The flippers' drive gear must slip at 100 N m. This hub sits inside the gear and passes its torque to the flipper shaft. Distances are along the shaft from the gear's inner face, mm.

- Shaft: 20, with a 6 × 6 × 40 key (round ends), centred at -3.2.
- Gear: bore 56, from 4.5 to 11.5. It turns on the hub when it slips. On its far side a well, 73 across, opens outward; the friction lining in it ends at 12.5, and the hub must press there. Grease must stay out of the well.
- On the near side, a loose pressure plate with a 30.2 bore does the same. Six spring stacks push it with 710 N each, on a 46 circle. Their M5 screws, class 12.9, run in steel sleeves, 5.3 bore and 7 across, which must stand on the hub at 4.5.

40 needed each year.

The key decides the material. 100 N m on a 20 mm shaft is 10 kN, and the key bears on about 34 × 2.5 mm of hub: 118 MPa, reversing. 7075 takes that with a wide margin at a third of steel's weight.

The hub is turned in three steps. A 30 mm nose guides the loose plate. A 55.94 mm barrel, from 4.5 to 12.5, carries the gear. A 72.8 mm flange, 4.3 thick, presses on the far lining, and an O-ring in its rim keeps the grease out.

Six M5 threads run through barrel and flange, 12.3 mm of thread. The sleeves stand on the barrel's end face, so the springs have their set force once the screws are tight. Tighten them to 4 N m, no more. That is about 4 kN; less the springs' 0.71 kN, it puts 200 MPa on a sleeve's 16.4 mm² end. The usual 10 N m for these screws would put 570 MPa there, and 7075 yields at about 500.

The hub is 40 mm long, to match the key, and its keyway is broached right through. An M5 set screw in the nose keeps it in place along the shaft.

The model, in build123d:

```python
"""Clutch hub."""

import math
from functools import cache
from types import SimpleNamespace as Sizes
from build123d import *

SHAFT_D = 20
FLIPPER_GEARS = Sizes(module=2, wheel=42, pinion=18, wide=16, x=88, drop=26, backlash=0.15)
GLAND = Sizes(deep=1.2, wide=2.15)  # the room of an O-ring of 1.5 cord
CLUTCH = Sizes(d=73, well=4.5, play=0.2, lining=72, barrel=56, nose=30, long=40, plate=4.3, circle=46, screws=6)
LINING = 1
KEYS = {4: (2.5, 1.8), 5: (3, 2.3), 6: (3.5, 2.8)}  # DIN 6885: depth in the shaft and in the hub
LEAD = 0.5
SLIP = 0.06


def sin(degrees):
    return math.sin(math.radians(degrees))


def cos(degrees):
    return math.cos(math.radians(degrees))


X = Vector(1, 0, 0)
FLIP = Rot(180, 0, 0)
CUT = Mode.SUBTRACT


def R(radius):
    """Marks a corner of an outline as rounded; a plain third figure is a chamfer."""
    return -radius


def outline(*corners):
    """The flat face through corners (x, y), (x, y, chamfer) or (x, y, R(radius))."""
    points, edges, ends = [Vector(c[0], c[1]) for c in corners], [], []
    for k, (corner, p) in enumerate(zip(corners, points)):
        size = corner[2] if len(corner) > 2 else 0
        a, b = (points[k - 1] - p).normalized(), (points[(k + 1) % len(points)] - p).normalized()
        half = a.get_angle(b) / 2
        back = size if size >= 0 else -size * cos(half) / sin(half)
        ends.append((p + a * back, p + b * back))
        if size > 0:
            edges.append(Edge.make_line(*ends[-1]))
        elif size < 0:
            edges.append(Edge.make_three_point_arc(ends[-1][0], p - (a + b).normalized() * size * (1 / sin(half) - 1), ends[-1][1]))
    edges += [Edge.make_line(a[1], b[0]) for a, b in zip(ends, ends[1:] + ends[:1]) if (a[1] - b[0]).length > 1e-6]
    face = Face(Wire.combine(edges)[0])
    return face if face.normal_at().Z > 0 else -face


def panel(x0, x1, y0, y1, radius=0):
    return outline(*((x, y, R(radius)) for x, y in ((x0, y0), (x1, y0), (x1, y1), (x0, y1))))


def raise_up(faces, start, end, plane=Plane.XY, mode=Mode.ADD):
    """Extrudes sketch faces from start to end along the plane's normal."""
    faces = [plane.offset(min(start, end)) * f for f in (faces if isinstance(faces, list) else [faces])]
    extrude(faces, abs(end - start), dir=plane.z_dir, mode=mode)


def turn(*corners, mode=Mode.ADD):
    """Revolves an outline of (radius, z) about z."""
    revolve(Plane.XZ * outline(*corners), Axis.Z, mode=mode)


def spun(*corners):
    return Solid.revolve(Plane.XZ * outline(*corners), 360, Axis.Z)


def drill(tool, places):
    """Cuts a hole at each place; a place's z points out of the material."""
    add([place * tool for place in places], mode=CUT)


def hole(d, deep, above=0):
    return spun((0, above), (d / 2, above), (d / 2, -deep), (0, -deep))


def facing(at, way, across=None):
    return Plane(at, x_dir=across, z_dir=way).location


def circle_of(d, count, z=0, start=0):
    return circle_at(d, [start + 360 * k / count for k in range(count)], z)


def circle_at(d, angles, z=0):
    return [Rot(0, 0, angle) * Pos(d / 2, 0, z) for angle in angles]


def radial(d, z, angles=(0, 90, 180, 270)):
    return [Rot(0, 0, angle) * facing((d / 2, 0, z), X) for angle in angles]


def sunk(places, deep):
    return [place * Pos(0, 0, -deep) for place in places]


def flipped(places):
    return [place * FLIP for place in places]


def hub_keyway(d, key, start, end):
    raise_up(panel(0, d / 2 + KEYS[key][1], -key / 2, key / 2), start, end, mode=CUT)


def gland(r, floor, z):
    """The corners of an O-ring's groove about z, from the radius r to its floor."""
    return [(r, z - GLAND.wide / 2), (floor, z - GLAND.wide / 2), (floor, z + GLAND.wide / 2), (r, z + GLAND.wide / 2)]


CLUTCH_END = FLIPPER_GEARS.wide - CLUTCH.well + LINING + CLUTCH.plate
CLUTCH_FACE = CLUTCH.well - LINING - CLUTCH.plate
CLUTCH_SEALS_Z = (CLUTCH_FACE + CLUTCH.plate / 2, CLUTCH_END - CLUTCH.plate / 2)
CLUTCH_SCREWS = flipped(circle_of(CLUTCH.circle, CLUTCH.screws, CLUTCH_FACE, 30))
CLUTCH_SET_SCREW = radial(CLUTCH.nose, CLUTCH_END - CLUTCH.long + 4, (180,))


def clutch_rim(z):
    """The corners of a pressure plate's rim about z, with its O-ring's groove."""
    r = (CLUTCH.d - CLUTCH.play) / 2
    return [(r, z - CLUTCH.plate / 2, 0.3), *gland(r, CLUTCH.d / 2 - GLAND.deep, z), (r, z + CLUTCH.plate / 2, 0.3)]


@cache
def make_clutch_hub():
    """Keyed to the flipper shaft; z = 0 is the gear's inner face. The clutch slips in a hard landing, before keys, bearings or gearhead take more than the drive's peak"""
    start, face, barrel, bore = CLUTCH_END - CLUTCH.long, CLUTCH_END - CLUTCH.plate, (CLUTCH.barrel - SLIP) / 2, SHAFT_D / 2
    with BuildPart() as hub:
        turn((bore, start, LEAD), (CLUTCH.nose / 2, start, LEAD), (CLUTCH.nose / 2, CLUTCH.well), (barrel, CLUTCH.well, LEAD), (barrel, face), *clutch_rim(CLUTCH_SEALS_Z[1]),
             (bore, CLUTCH_END, LEAD))
        hub_keyway(SHAFT_D, 6, start, CLUTCH_END)
        drill(hole(5, CLUTCH_END - CLUTCH.well), sunk(CLUTCH_SCREWS, CLUTCH.plate + LINING))
        drill(hole(5, 6), CLUTCH_SET_SCREW)
    return hub.part


result = make_clutch_hub()
```
